A door crank on our robot is driven by a worm gear motor that cannot be turned backwards. A hand must still be able to move the door, so a slipping ring sits between them. You design the piece that joins motor and ring; 4,000 a year.

Heights are from the deck's face, on the common axis.

- Motor shaft: 6 mm, from below up to +10, with a flat (5.5 mm across) from -1 to +10. The motor's boss ends at -3.2.
- Plain polymer bush in the deck: bore 10 mm, from -4 to +1, with an 18 mm flange on top.
- Crank: its end face belongs at +7.5, with a 10 mm bore, 18 mm deep. On the two lower doors it rests on your piece, with about 12 N including the door; the upper two are driven from above and rest elsewhere, with their end face at +8 to leave 0.5 mm of float.
- Tolerance ring: 10 mm wide, for an 8.5 mm seat in that bore. It slips at 1.5 N m.

Everything lies on one axis, so this is a turned part, 26.5 mm long, in free-cutting 303 stainless. It runs in the polymer bush as machined; plating would only disturb the fits.

From the bottom up: a 9.94 mm foot turns in the deck's bush and stops 0.7 mm above the motor's boss. A 16 mm collar stands on the bush's flange and carries a lower crank's end face at +7.5, so a lower door's weight goes into the deck and not into the motor. A 9.94 mm pilot centres the crank. Above it an 8.5 mm seat, 10 mm long, takes the ring, and its tip stays 1.5 mm short of the bore's full depth.

The motor's shaft enters a reamed 6.03 mm bore, 13.5 mm deep. An M4 set screw crosses the collar at +4.25 and presses on the flat. The collar gives it 5 mm of thread.

The part in build123d (millimetres):

```python
"""Clutch hub."""

from functools import cache
from build123d import *

SET_SCREW_DEPTH = 4.25
HUB_FIT = 9.94
HUB_COLLAR_D = 16
HUB_RING_D = 8.5
HUB_STEPS = (-2.5, 1, 7.5, 14, 24)
MOTOR_BORE = 6.03
MOTOR_BORE_DEEP = 13.5
REAM_SHORT = 1


def turned(*profile, axis=Axis.Z):
    """A round solid from its half section."""
    with BuildPart() as part:
        with BuildSketch(Plane.XZ):
            with BuildLine():
                Polyline(*profile, close=True)
            make_face()
        revolve(axis=axis)
    return part.part


def reamed_hole(d, deep):
    """A blind seat down from z = 0, with its pilot drill going a little further."""
    core, end = round(d - 0.2, 1) / 2, deep + REAM_SHORT
    return turned((0, 0), (d / 2, 0), (d / 2, -deep), (core, -deep), (core, -end), (0, -end - 0.6 * core))


@cache
def make_clutch_hub():
    """Set on the motor's flat. Its foot and collar run in the deck's bush; its ring drives the crank, and slips under a hand."""
    foot, collar, pilot, seat, tip = HUB_STEPS
    r, ring = HUB_FIT / 2, HUB_RING_D / 2
    with BuildPart() as hub:
        add(turned((0, foot), (r - 0.5, foot), (r, foot + 0.5), (r, collar), (HUB_COLLAR_D / 2, collar), (HUB_COLLAR_D / 2, pilot), (r, pilot),
                   (r, seat - 0.3), (r - 0.3, seat), (ring, seat), (ring, tip - 0.5), (ring - 0.5, tip), (0, tip)))
        with Locations(Location((0, 0, foot), (180, 0, 0))):
            add(reamed_hole(MOTOR_BORE, MOTOR_BORE_DEEP), mode=Mode.SUBTRACT)
        with BuildSketch(Plane.YZ):
            with Locations((0, SET_SCREW_DEPTH)):
                Circle(4 / 2)  # M4
        extrude(amount=-HUB_COLLAR_D, mode=Mode.SUBTRACT)
    return hub.part


result = make_clutch_hub()
```
